This part hangs one side of a trailer's axle under a flat plywood frame. The frame's underside is 178 mm above the ground and the axle's centre 130 mm. The axle here is a steel tube of 15.9 mm outside diameter, running crosswise, and the wheel's middle plane is 109 mm outboard of the part's own. Two M10 studs come down through the frame, 50 mm ahead of and behind the axle, with 30 mm washers under their nuts. The wheel pushes up with 157 N at rest and with several times that over bumps. Outboard, the tyre starts about 69 mm from the part's middle plane. Grass, gravel and water are normal. Ten are needed each year.

The wheel's force acts far outboard, so the block wants to roll over on its studs. That sets its shape. The lower part is a rounded bar 36 mm wide, and above 143 mm from the ground it flares at 20 degrees to about 61 mm at the frame. Rolling about the flared edge, 30 mm out, the studs together hold 157 × 79 / 30 = 410 N. With straight sides it would be 157 × 91 / 18 = 790 N.

The axle's bore is 16.1 mm and runs through the full 36 mm of width. The wheel's moment about the block's middle, 157 × 109 = 17 N m, presses the bore's ends with about 5 MPa, low for PETG. The block reaches down to 115 mm above the ground, which leaves 7 mm of wall under the bore.

I print it with the wide face down and eight perimeters. The layers then lie square to the studs, whose nuts press them together. The stud holes are 10.5 mm.

The part in FreeCAD (millimetres):

```python
"""Axle block."""

from math import cos, radians, sin, tan
import FreeCAD as App
import Part
from FreeCAD import Vector

SIDES = (-1, 1)  # left, right
PLAY = 0.2  # half of it is added to the axle's bore
LEAD = 0.5
CLEAR = {3: 3.4, 3.5: 3.9, 4: 4.5, 6: 6.4, 8: 8.5, 10: 10.5}  # through holes by screw size
DECK_Z = 249
CHASSIS_H = 71
BOTTOM_Z = DECK_Z - CHASSIS_H
TYRE_R = 130
STUD_PITCH = 100
BLOCK_Z, BLOCK_WAIST_Z, BLOCK_W, BLOCK_FLARE = 115, 143, 36, 20
WHEEL_BORE = 16
CHAMFER = 1


def profile(points, y):
    """A face across the block from (x, z) points."""
    points = [Vector(x, y, z) for x, z in points]
    return Part.Face(Part.makePolygon(points + points[:1]))


def lead_in(point, way, d, lead=LEAD):
    """The cone at the mouth of a hole that runs this way from the point."""
    return Part.makeCone(d / 2 + lead, d / 2, lead, point, way)


# half of the cross-section, with the chamfer measured along the top and the flare
flare = radians(BLOCK_FLARE)
top_r = BLOCK_W / 2 + (BOTTOM_Z - BLOCK_WAIST_Z) * tan(flare)
side = [
    (BLOCK_W / 2, BLOCK_Z),
    (BLOCK_W / 2, BLOCK_WAIST_Z),
    (top_r - CHAMFER * sin(flare), BOTTOM_Z - CHAMFER * cos(flare)),
    (top_r - CHAMFER, BOTTOM_Z),
]

# straight middle and two round ends
middle = profile(side + [(-x, z) for x, z in reversed(side)], -STUD_PITCH / 2)
middle = middle.extrude(Vector(0, STUD_PITCH, 0))
end = profile([(0, BLOCK_Z)] + side + [(0, BOTTOM_Z)], STUD_PITCH / 2)
end = end.revolve(Vector(0, STUD_PITCH / 2, 0), Vector(0, 0, 1), 180)
other_end = end.rotated(Vector(0, 0, 0), Vector(0, 0, 1), 180)
block = middle.multiFuse([end, other_end]).removeSplitter()

# stud holes, with a lead-in from below
d = CLEAR[10]
for k in SIDES:
    point = Vector(0, k * STUD_PITCH / 2, BLOCK_Z)
    up = Vector(0, 0, 1)
    block = block.cut(Part.makeCylinder(d / 2, BOTTOM_Z - BLOCK_Z, point, up))
    block = block.cut(lead_in(point, up, d))

# axle bore, with a lead-in from each side
d = WHEEL_BORE + PLAY / 2
block = block.cut(Part.makeCylinder(d / 2, BLOCK_W, Vector(-BLOCK_W / 2, 0, TYRE_R), Vector(1, 0, 0)))
for k in SIDES:
    block = block.cut(lead_in(Vector(k * BLOCK_W / 2, 0, TYRE_R), Vector(-k, 0, 0), d))

result = block
Part.show(result)
```
